- Closes the inner side of a robot's knee, and keeps the knee shaft from sliding back into its bushes. It turns with the shaft.
- Datum: the shaft's end face, measured outward.
- Shaft: 19.95 mm in diameter, with an M6 thread 10 mm deep in its end.
- A fixed bush flange, 30 mm across, lies 4.04 mm behind the datum. The piece should run just clear of it.
- A moving rod passes beside the shaft from 4.3 to 11.3 mm outward, and comes within 19 mm of the axis.
- Heads of link pins reach 13.6 mm outward, but stay 44 mm from the axis.
- The thigh's cover borders the piece with a round edge, 74 mm across, but only from the front to the top, about a quarter turn. Its skin lies about 17 mm outward. Below and behind, the knee is open. The opening should be filled so that no finger gets in.
- Only light axial loads; indoor use.
- Needed: 40 a year.

The piece has to reach past a moving rod and then spread out to fill an opening. That makes a spool: a 23.5 mm neck under the rod, and a 68 mm disc outside it. The neck leaves about 7 mm to the rod's edge. The disc starts 13.5 mm out, 2.2 mm clear of the rod's face, and leaves 3 mm to the cover's round edge.

That keeps fingers out at the front and top only. Below and behind, where the cover is cut away, a finger can still reach the moving rod under the disc's rim. The hub cannot close that side: a skirt on the disc would hit the rod, and a wider disc would still be open from behind. So the need is missed there, and no other piece covers the hollow.

The choice is the lead engineer's: a guard as a new piece, or a hollow that stays open, with people fenced off whenever the robot is powered. Only the guard can meet the need. It would be a pleated fabric gaiter from thigh to shin, right round the knee, since the front opens as the back closes. Behind the knee it has to span about 290 mm on the straight leg, and fold to about 25 mm at the full bend of 125°. Its folds must stand outward, clear of the rods, yet the inner hubs of the two knees are only 50 mm apart when the robot stands straight. So it has to be tried through the whole bend before anyone relies on it.

Until a guard is fitted, hands must stay off unless the drives are off and the robot hangs by its lifting loops, since the knee has no brake and folds under the robot's weight.

Everything is round about one axis, so it is turned from both ends. The loads are light, and 6061 is enough.

A socket 4 mm deep fits over the shaft and centres the hub. Its rim ends 0.04 mm short of the bush flange, which sets the shaft's end play on this side. One M6 screw clamps a 4 mm floor on the shaft's end. It is reached through a 14 mm bore, which also takes weight out of the middle. The disc's outer edge is bevelled.

The part in build123d (millimetres):

```python
"""Inner knee hub. Its z points outward along the shaft, whose end face, the datum, lies at z = 36."""

from build123d import *

CLEAR = {2: 2.4, 2.5: 2.9, 3: 3.4, 4: 4.5, 5: 5.5, 6: 6.6, 8: 9}
LEAD_IN = 0.4


def turned(points, broken=(), at=Location(), mode=Mode.ADD):
    """Revolves an outline of (diameter, z); the corners numbered in broken get a lead-in."""
    corners = [Vector(d / 2, z) for d, z in points]
    with BuildSketch(Plane.XZ) as half:
        Polygon(*corners, align=None)
        if broken:
            chamfer([v for v in half.vertices() if any((Vector(v) - corners[k]).length < 1e-6 for k in broken)], LEAD_IN)
    add(at * Solid.revolve(half.sketch.face(), 360, Axis.Z), mode=mode)


KNEE_SHAFT = (-36, 63)
KNEE_SHAFT_D = 20

end = -KNEE_SHAFT[0]
with BuildPart() as hub:
    turned([(KNEE_SHAFT_D, 32), (23.5, 32), (23.5, 49.5), (68, 49.5), (68, 55), (56, 60), (14, 60), (14, end + 4), (CLEAR[6], end + 4), (CLEAR[6], end),
            (KNEE_SHAFT_D, end)], broken=(0, 6))

result = hub.part
```
